Behind the front face of a cleaning robot sits an infrared camera that watches for obstacles lit at 850 nm. It needs a window that lets this light through and hides the inside from view.

Interfaces, from the floor under the robot's centre:
- The bezel's opening is 60 × 19 mm, centred on the robot's middle plane at a height of 50 mm. Round it runs a rebate of 64.2 × 23.2 mm with 1 mm corners. Its depth will be cut to suit the window.
- The outer face continues the bezel's: a cone about the robot's vertical axis, of radius 159.65 mm at that height, shrinking by 0.047 mm per mm of height.
- The camera's front is 152 mm from the axis.

It must survive a thumb pressed on it with 20 N, and daily wiping. We need 100,000 a year.

Polycarbonate, dyed dark but clear to infrared, does both optical jobs and is tough enough for knocks. Bare, though, it is too soft for the daily wiping: dust under the cloth scratches it, and the haze blurs what the camera sees. So its outer face gets a scratch-resistant hard coat, clear at 850 nm, which is sprayed on after moulding and cured under ultraviolet light. At 5 to 10 µm thick it leaves the fit as it is, and the inner face stays bare for the adhesive. The window is 64 × 23 mm with 0.9 mm corners, which leaves 0.1 mm of play on each side in the rebate. It rests on a land about 2 mm wide all round, enough for a line of adhesive.

Both faces follow the bezel's cone, so the wall is an even 1.2 mm and the outside runs on without a step. For strength I take a strip 19 mm wide over the 19 mm opening: 20 N × 19/4 = 95 N mm, over 19 × 1.2²/6 = 4.6 mm³, gives 21 MPa. That is about a third of what polycarbonate yields at. The camera stays some 6 mm behind the inner face. Injection moulding forms the curve directly, with the gate on an edge that the rebate hides.

CAD program (build123d, mm):

```python
"""Sensor window."""

from functools import cache
from build123d import *

DRAFT = 1
LIP_Z = 23.3
SKIN_R = 163.6
SKIN_LEAN = 0.047
SENSOR_Z = 50
BEZEL_SUNK = 2.7
WINDOW_W = 64
WINDOW_H = 23
WINDOW_T = 1.2


def rect(x0, x1, y0, y1, r=0):
    with BuildSketch() as sketch:
        with Locations(((x0 + x1) / 2, (y0 + y1) / 2)):
            if r:
                RectangleRounded(abs(x1 - x0), abs(y1 - y0), r)
            else:
                Rectangle(abs(x1 - x0), abs(y1 - y0))
    return sketch.sketch


def centred(x, y, w, h, r=0):
    return rect(x - w / 2, x + w / 2, y - h / 2, y + h / 2, r)


def outline(points, r=0):
    """A polygon, rounded by one radius or by one for each corner."""
    with BuildSketch() as sketch:
        Polygon(*points, align=None)
        for point, radius in zip(points, r if isinstance(r, tuple) else [r] * len(points)):
            if radius:
                fillet(sketch.vertices().sort_by_distance((*point, 0))[0], radius)
    return sketch.sketch


def prism(sketches, start, end, draft=DRAFT, along="z"):
    """Solids from start to end, which narrow toward the end by the draft."""
    plane, way = {"z": (Plane.XY, 1), "y": (Plane.XZ, -1), "x": (Plane.YZ, 1)}[along]
    solids = []
    for face in [f for sketch in (sketches if isinstance(sketches, list) else [sketches]) for f in sketch.faces()]:
        solid = Solid.extrude(face, (0, 0, way * (end - start)))
        if draft:
            sides = [f for f in solid.faces() if abs(f.normal_at().Z) < 0.5]
            solid = solid.draft(sides, Plane((0, 0, 0), z_dir=(0, 0, way * (end - start))), draft)
        solids.append(solid.moved(plane.offset(way * start).location))
    return solids


def pad(*sizes, **words):
    add(prism(*sizes, **words))


def cut(solids):
    add(solids, mode=Mode.SUBTRACT)


def turned(profile, r=0):
    """A solid revolved about Z from points (radius, z)."""
    return Solid.revolve(Plane.XZ * outline(profile, r).face(), 360, Axis.Z).rotate(Axis.Z, 93)


def skin_r(z):
    return SKIN_R - SKIN_LEAN * (z - LIP_Z)


def skin(depth=0):
    """The leaning side of the robot, at a depth under its surface."""
    return turned([(0, 15), (skin_r(15) - depth, 15), (skin_r(85) - depth, 85), (0, 85)])


@cache
def make_sensor_window():
    with BuildPart() as part:
        pad(centred(0, SENSOR_Z, WINDOW_W, WINDOW_H, 0.9), -165, -150, 0, "y")
        add(skin(BEZEL_SUNK), mode=Mode.INTERSECT)  # the outer face, hard-coated after moulding
        cut(skin(BEZEL_SUNK + WINDOW_T))
    return part.part


result = make_sensor_window()
```
